A jack's spring wire must be joined to one stranded conductor inside a data plug, without stripping or soldering. Heights z are from the cable axis, y runs back from the plug's front, all in mm.

- Jack spring: presses with about 1 N on an edge at z −2.72 (allowed −2.59 to −2.85).
- Housing: a groove 0.56 wide, y 0 to 3.6, with its floor at z −2.35. From the floor a slit 0.4 wide, y 1.4 to 2.8, leads up to z −1.25.
- Conductor: 0.6 over its insulation, running along y at z 0.55, in a 0.7 passage reached by a 0.52 slot.
- It waits part-way in the slit while the wires are threaded, and is then pressed home for good.
- 0.3 A; 750 matings; −10 to 75 °C.
- Other contacts stand 1.02 to either side; coupling to them should be low.
- 4,000,000 are needed each year.

A flat blade does the whole job: phosphor bronze, 0.4 mm thick to fill the slit, stamped and then plated with gold over nickel for the matings.

The head is 3.0 mm long and stops on the groove's floor, which sets the contact edge at z −2.72. Above it a 1.3 mm shank carries two pairs of barbs. The upper pair bites 0.05 mm into each end of the slit and holds the blade while it waits. The lower pair bites 0.1 mm and keeps it home.

Two tines, 0.64 mm long from the rounded root between them, rise to z 0.87, through the conductor and 0.03 mm short of the passage's top. Bevels on both faces thin their tips to 0.16 mm, so that they part the strands. They need a coining station in the die.

A 0.6 mm hole in the shank takes 0.28 mm² out of the face turned to the neighbours. Beside it 0.7 × 0.4 mm of metal remains, which carries 1.1 A/mm².

The part in CadQuery (millimetres):

```python
"""Tall contact. Here x is the brief's y, y is the brief's z, and z runs through the blade's thickness."""

import cadquery as cq

PLUG_H = 6.6
CONTACT_H = 6.02
TOP = PLUG_H / 2
GAP = 0.15
BAR_FLOOR = -1.25
GROOVE_L, GROOVE_FLOOR, SLIT_W, SLIT_Y = 3.6, -2.35, 0.4, (1.4, 2.8)  # seats of the blades
HIGH = 0.55
BLADE_T, HEAD_Y, BARB, BITE, FIRST_BITE = SLIT_W, (0.45, GROOVE_L - GAP), 0.15, 0.1, 0.05
TINE_L, TINE_OVER, TINE_COIN = 0.8, 0.32, 0.12
BLADE_HOLE, BLADE_HOLE_AT = 0.6, (sum(SLIT_Y) / 2, -0.7)


def blade_outline(level):
    """Corners of a blade: a head that seats in its groove, two barbs that hold it there, two that hold it part-way in until then, and two tines that pierce the wire at that level."""
    edge, tip, middle = TOP - CONTACT_H, level + TINE_OVER, sum(SLIT_Y) / 2
    shank = (SLIT_Y[1] - SLIT_Y[0]) / 2 + BITE - BARB
    flank = [(shank, GROOVE_FLOOR), (shank, GROOVE_FLOOR + 0.4), (shank + BARB, GROOVE_FLOOR + 0.45), (shank, BAR_FLOOR),
             (shank, tip - TINE_L), (shank + BARB - BITE + FIRST_BITE, tip - TINE_L + 0.1), (shank - 0.2, tip)]
    return [(HEAD_Y[0], GROOVE_FLOOR), (HEAD_Y[0], edge), (HEAD_Y[1], edge), (HEAD_Y[1], GROOVE_FLOOR),
            *[(middle + u, v) for u, v in flank], (middle, tip - TINE_L), *[(middle - u, v) for u, v in flank[::-1]]]


level = HIGH
tip = level + TINE_OVER

blade = cq.Workplane("XY").polyline(blade_outline(level)).close().extrude(BLADE_T)
# round the head's outer corners and the root between the tines
blade = blade.edges("|Z").edges("<Y").fillet(0.3)
root = (sum(SLIT_Y) / 2, tip - TINE_L, BLADE_T / 2)
blade = blade.edges("|Z").edges(cq.selectors.NearestToPointSelector(root)).fillet(0.15)

# the hole lessens the tall blade's coupling to its neighbours
blade = blade.cut(cq.Workplane("XY").center(*BLADE_HOLE_AT).circle(BLADE_HOLE / 2).extrude(BLADE_T))

# bevels coined on both faces, so that the tines part the strands and do not cut them
bevel = (
    cq.Workplane("YZ", origin=(0, tip, BLADE_T / 2))
    .polyline([(0, BLADE_T / 2 - TINE_COIN), (0, BLADE_T / 2), (-TINE_L, BLADE_T / 2)])
    .close()
    .extrude(GROOVE_L)
)
blade = blade.cut(bevel).cut(bevel.mirror("XY", (0, 0, BLADE_T / 2)))

result = blade
```
